Outboard lower side plate of a robot's front track frame; its partner stands 44 mm inboard. Datum: robot's middle (u, forward) and ground (z), mm.

- Hangs on a bracket: M3 at (284.5, 164) and (315.5, 164), bracket base at z 173.
- M3 axles: ground wheel (324, 52), ramp wheel (527, 139).
- M5 sprocket axle (651, 264), adjustable 1.5 each way at 120° from forward.
- Flanged bearing, 11 across, at (620.3, 317.2).
- A 36 mm motor at (592.6, 342.1) passes outboard and slides 1.5 each way in line with that bearing.
- Motor guard, M3: (614, 325.5), (620.7, 333), (631.3, 307.3).
- M3 spacers to the partner: (292, 140), (319, 138), (385, 74), (398, 104), (440, 97), (452, 120), (488, 114), (572, 171), (603, 207).
- The track's inner face passes 37.9, 21.4 and 34.6 mm from the ground, ramp and sprocket axes.
- Two propellers, 284 in radius, turn inside the track at z 228 and 302. Their upright axis is at u 300, midway between the plates.
- Landing: 630 N on the ground wheel. Climbing: the robot's whole weight, 267 N, on the ramp wheel. The partner takes half of each.
- Four a year.

The worst case is climbing on the ramp wheel, which has by far the longer lever. This plate takes 134 N. The weakest place is the leg, 221 mm back, which is about 42 mm wide and has two spacer holes side by side. At 2 mm thick that is 30 N m on some 470 mm³, or about 63 MPa. 7075-T6 has ample margin, and the spacers keep the thin plate from bowing.

The shape follows the load: a leg down from the bracket, then an arm that rises past the ramp wheel to the nose, always inside the track and some 19 mm clear of the propellers' tips. Large radii, up to 80 mm, leave no sharp notch.

It ends in a straight edge 20 mm from the motor's axis. With 18 mm of motor and 1.5 of travel, 0.5 mm stays clear. The plate stops there so that the motor can pass.

It is laser-cut. The bearing seat is reamed to 10.99 for a press fit. The sprocket axle gets a 5.5 mm slot with 3 mm of travel; the other screws get 3.2 mm holes.

The part in CadQuery (millimetres):

```python
"""Lower outer cheek. x is the brief's u and y its height z, from the same datum; the thickness runs along the program's z."""

import math
import cadquery as cq

ROTOR_Y = 300
LOWER_Z, UPPER_Z = 181, 349  # the cross tubes
M5_CLEAR = 5.5
PLATE_T = 6
BRACKET_T = 5
BRACKET_SCREW_Y, BRACKET_SCREW_Z = 15.5, 14
PITCH = 21
SPIKE = 8
GROUND_TEETH = 13


def pitch_radius(teeth):
    return PITCH / 2 / math.sin(math.pi / teeth)


GROUND = (324, SPIKE + pitch_radius(GROUND_TEETH))
RAMP = (527, 139)
NOSE = (651, 264)
CROWN = (356, 396)
CHEEK_T = 2
CHEEK_HOLE = 3.2
SPACERS = [(292, 140), (319, 138), (385, 74), (398, 104), (440, 97), (452, 120), (488, 114), (572, 171), (603, 207), (420, 396), (488, 392)]
LEG_SCREWS = [(ROTOR_Y + k * BRACKET_SCREW_Y, LOWER_Z - PLATE_T / 2 - BRACKET_SCREW_Z) for k in (-1, 1)]
NECK_SCREWS = [(ROTOR_Y + k * BRACKET_SCREW_Y, UPPER_Z + PLATE_T / 2 + BRACKET_SCREW_Z) for k in (-1, 1)]
LEG_TOP = LOWER_Z - PLATE_T / 2 - BRACKET_T - 0.2
T5, GT3 = 5, 3  # belt pitches
MOTOR_TEETH = 12
PULLEY_TEETH = 30
PINION_TEETH, DRUM_TEETH = 15, 60
FIRST_STAGE, SECOND_STAGE = (T5, PULLEY_TEETH, MOTOR_TEETH, 37), (GT3, DRUM_TEETH, PINION_TEETH, 81)  # teeth of both pulleys and of the belt
BELT_TAKE_UP = 1.5  # motor and sprocket axle slide so far each way, to fit the belts and tension them to 35 and 100 N a run
LAY_ANGLE, DRIVE_ANGLE = 120, 138  # from the sprocket to the lay shaft, and from there to the motor
LAY_BEARING_D = 11
LAY_SEAT_D = LAY_BEARING_D - 0.01
GAP_HALF = 20  # the outboard cheek is open here for the motor
GUARD_SPAN = 23
GUARD_LEG = 8
GUARD_INSERTS = [(k * (GUARD_SPAN + GUARD_LEG / 2), n) for k in (-1, 1) for n in (2, 12)]
GUARD_TAIL = (52, 0)


def polar(centre, radius, degrees):
    return centre[0] + radius * math.cos(math.radians(degrees)), centre[1] + radius * math.sin(math.radians(degrees))


def rounded(corners):
    """A polygon through (x, y, radius of that corner)."""
    face = cq.Face.makeFromWires(cq.Wire.makePolygon([cq.Vector(x, y, 0) for x, y, _ in corners], close=True))
    for x, y, radius in corners:
        if radius:
            corner = min(face.Vertices(), key=lambda v: math.hypot(v.X - x, v.Y - y))
            face = face.fillet2D(radius, [corner])
    return face.outerWire()


def belt_geometry(pitch, large, small, teeth):
    """Pitch radii, slant of the runs and centre distance of a belt from a large pulley to a pinion."""
    r1, r2, centres = large * pitch / math.tau, small * pitch / math.tau, teeth * pitch / 4
    for _ in range(20):
        slant = math.asin((r1 - r2) / centres)
        centres = (teeth * pitch - r1 * (math.pi + 2 * slant) - r2 * (math.pi - 2 * slant)) / 2 / math.cos(slant)
    return r1, r2, slant, centres


LAY = polar(NOSE, belt_geometry(*SECOND_STAGE)[3], LAY_ANGLE)
LAY_E = belt_geometry(*FIRST_STAGE)[3]
DRIVE = polar(LAY, LAY_E, DRIVE_ANGLE)


def by_drive(e, n):
    """A point of the front frame: e from the motor toward the lay shaft, n toward the track."""
    return polar(polar(DRIVE, -e, DRIVE_ANGLE), n, DRIVE_ANGLE - 90)


LOWER_ARM = [(595, 210, 80), (560, 173, 80), (510, 145, 80), (333, 92, 27), (322, LEG_TOP, 2), (278, LEG_TOP, 2), (302, 55, 10), (322, 43, 14), (374, 62, 60), (527, 120, 60), (570, 152, 80), (612, 200, 80)]
NOSE_OUT, NOSE_IN = [(670, 266, 16)], [(635, 266, 14)]
CHEEK_HOLES = [*SPACERS, *LEG_SCREWS, *NECK_SCREWS, GROUND, RAMP, CROWN]

outline = rounded([*LOWER_ARM, *NOSE_OUT, (*by_drive(32, 19), 20), (*by_drive(GAP_HALF, 19), 2), (*by_drive(GAP_HALF, -12), 2), *NOSE_IN])
screws = [p for p in CHEEK_HOLES if p[1] < NOSE[1]] + [by_drive(e, n) for e, n in [*GUARD_INSERTS, GUARD_TAIL] if e > 0]

result = (
    cq.Workplane("XY")
    .add(outline)
    .toPending()
    .extrude(CHEEK_T)
    .pushPoints(screws)
    .circle(CHEEK_HOLE / 2)
    .cutBlind(CHEEK_T)
    .pushPoints([LAY])
    .circle(LAY_SEAT_D / 2)
    .cutBlind(CHEEK_T)
    .pushPoints([NOSE])
    .slot2D(2 * BELT_TAKE_UP + M5_CLEAR, M5_CLEAR, LAY_ANGLE)  # along a belt's line of centres
    .cutBlind(CHEEK_T)
)
```
